A ball screw lifts the cutting head of a laser machine. This part ties the screw's nut to the slide that carries the head.

Datum: the screw's axis and the seat under the nut's flange (mm).
- Ball nut: body 28, reaching 47 below the seat; flange 48 with flats 40 apart, 10 thick; four M5 screws on a 38 circle.
- The slide's flat back is 27 ahead of the axis. Its M5 screws come through it at 22 either side, 10 and 30 below the seat.
- It travels 130 in a channel 66 wide, whose floor is 25 behind the axis.
- Thrust 720 N, peak 2150 N, both ways.
- The screw is already fixed between its bearings when the slide is bolted on. The nut must not be forced sideways.
- Moving mass should be low.
- 200 a year.

A block milled from 6061 plate, 48 x 60 x 40 mm, fills the space between slide and channel. It keeps 3 mm from each side of the channel and 4 mm from its floor.

The bore is 28.5 mm for a 28 mm nut. The nut can thus settle on the screw before its flange is tightened, and small errors of position do not load the balls sideways. For this the flange's screws are tightened last, from above, once the block is bolted to the slide. Thrust passes through the flange's seat and screws, so the loose bore costs nothing. A 0.5 mm lead-in helps the nut in.

The slide's face lies 27 mm from the screw, so peak thrust tips the block with 2150 x 0.027 = 58 N m. Two rows of M5 screws, 20 mm apart, take it with about 1.45 kN each.

All eight threads are blind. At 22 mm either side, those for the slide end with 10 mm of metal between them and the bore. Anodising protects the block.

CAD program (build123d, mm):

```python
"""Nut housing."""

import math
from dataclasses import dataclass, replace
from build123d import *

UP = (0, 0, 1)
FRONT = (-1, 0, 0)
BOTH = (-1, 1)
CUT = Mode.SUBTRACT


@dataclass(frozen=True)
class Guide:
    """A profile rail and its block, to ISO 12090-1."""
    length: float
    width: float
    rail_h: float
    pitch: float
    screw: int
    sink: float
    height: float
    gap: float
    block_w: float
    block_l: float
    steel_l: float
    holes: float
    deep: float


Z_GUIDE = Guide(290, 15, 15, 60, 4, 5.3, 28, 4.3, 34, 61.4, 39.4, 26, 5)  # size 15
CORNER = 3  # corner radius of milled plates
LEAD_IN = 0.5
CARRIAGE_X = (-111, 112)
Z_BASE_T = 34
CHANNEL_W = 66
CHANNEL_DEEP = 24
Z_RAIL_X = CARRIAGE_X[0] - Z_BASE_T
SLIDE_BACK = Z_RAIL_X - Z_GUIDE.height
SCREW_HEIGHT = 25
SCREW_X = Z_RAIL_X + CHANNEL_DEEP - SCREW_HEIGHT
NUT_D = 28
NUT_FLANGE_T = 10
NUT_PCD = 38
NUT_HOUSING_H = 40
NUT_BORE = NUT_D + 0.5  # the nut finds its place on the screw before its flange is tightened
PITCH = {3: 0.5, 4: 0.7, 5: 0.8, 6: 1, 8: 1.25, 10: 1.5, 24: 3}
CAP = "ISO4762"
BUTTON = "ISO7380"
SUNK = "ISO10642"
SCREW_KINDS = {CAP: "Cap", BUTTON: "Button", SUNK: "Countersunk"}


@dataclass(frozen=True)
class Screws:
    """A pattern of like screws. Each seat is under a head, its z toward the head; grip is from there to the tapped face.
    Screws and dowels on rails, racks and all that moves are set in threadlocker."""
    norm: str
    d: int
    length: int
    grip: float
    seats: tuple

    def on(self, *frames):
        return replace(self, seats=tuple(frame * seat for frame in frames for seat in self.seats))

    def seen_from(self, frame):
        return self.on(frame.inverse())

    @property
    def name(self):
        return f"{SCREW_KINDS[self.norm]} screw M{self.d}x{self.length}"


def facing(point, way, across=None):
    return Plane(point, x_dir=across, z_dir=way).location


def screws(norm, d, length, grip, way, points):
    return Screws(norm, d, length, grip, tuple(facing(p, way) for p in points))


def mirrored(norm, d, length, grip, way, points):
    """A pattern on the far side, and its mirror image on the near side."""
    return Screws(norm, d, length, grip, tuple(facing((x, s * y, z), (way[0], s * way[1], way[2])) for s in BOTH for x, y, z in points))


def corners(across_x, across_y, z):
    return [(i * across_x / 2, j * across_y / 2, z) for i in BOTH for j in BOTH]


def bolt_circle(pcd, z):
    return corners(pcd / math.sqrt(2), pcd / math.sqrt(2), z)


NUT_SCREWS = screws(BUTTON, 5, 20, NUT_FLANGE_T, UP, bolt_circle(NUT_PCD, NUT_FLANGE_T))  # low heads: at the top of the travel only a 6 mm rubber ring parts the flange from the screw's bearing block
NUT_HOUSING_SCREWS = mirrored(CAP, 5, 16, 6.5, FRONT, [(SLIDE_BACK - SCREW_X - 6.5, 22, z) for z in (-10, -30)])


def span(width, middle=0):
    return middle - width / 2, middle + width / 2


def rod(d, z0, z1, at=(Location(),), mode=Mode.ADD):
    """A cylinder along the z of each place."""
    with Locations(*(place * Pos(0, 0, (z0 + z1) / 2) for place in at)):
        Cylinder(d / 2, abs(z1 - z0), mode=mode)


def bore(d, z0, z1, at=(Location(),)):
    rod(d, z0, z1, at, CUT)


def slab(x, y, z, radius=CORNER, at=Location(), mode=Mode.ADD):
    """A plate with round corners."""
    with BuildSketch(Plane(at * Pos(sum(x) / 2, sum(y) / 2, z[0]))) as sketch:
        RectangleRounded(x[1] - x[0], y[1] - y[0], radius)
    extrude(sketch.sketch, amount=z[1] - z[0], mode=mode)


def turned(points, mode=Mode.ADD):
    """A profile (r, z) revolved about z."""
    with BuildSketch(Plane.XZ) as sketch:
        Polygon(*points, align=None)
    revolve(sketch.sketch, Axis.Z, mode=mode)


def seat_bore(d, mouth, floor):
    """A fitting bore with a lead-in at its mouth."""
    inward = math.copysign(LEAD_IN, floor - mouth)
    turned([(0, mouth), (d / 2 + LEAD_IN, mouth), (d / 2, mouth + inward), (d / 2, floor), (0, floor)], CUT)


def tap_drill(d):
    return round(d - PITCH[d], 1)


def thread_depth(pattern):
    return math.ceil(pattern.length - pattern.grip + 1.5 * PITCH[pattern.d])


def tapped(*patterns, through=0):
    """Tapped holes: through a wall of that thickness, or blind with the tap drill running on."""
    for p in patterns:
        if through:
            bore(p.d, 0.5 - p.grip, -p.grip - through, p.seats)
            continue
        core, end = tap_drill(p.d) / 2, -p.grip - thread_depth(p)
        floor = end - 2 * PITCH[p.d]
        with BuildPart(mode=Mode.PRIVATE) as hole:
            turned([(0, -p.grip), (p.d / 2, -p.grip), (p.d / 2, end), (core, end), (core, floor), (0, floor - core / math.tan(math.radians(59)))])
        with Locations(*p.seats):
            add(hole.part, mode=CUT)


with BuildPart() as nut_housing:
    slab((SLIDE_BACK - SCREW_X, 21), span(CHANNEL_W - 6), (-NUT_HOUSING_H, 0))
    seat_bore(NUT_BORE, 0, -NUT_HOUSING_H)  # ball nut to DIN 69051
    tapped(NUT_SCREWS, NUT_HOUSING_SCREWS)

result = nut_housing.part
```
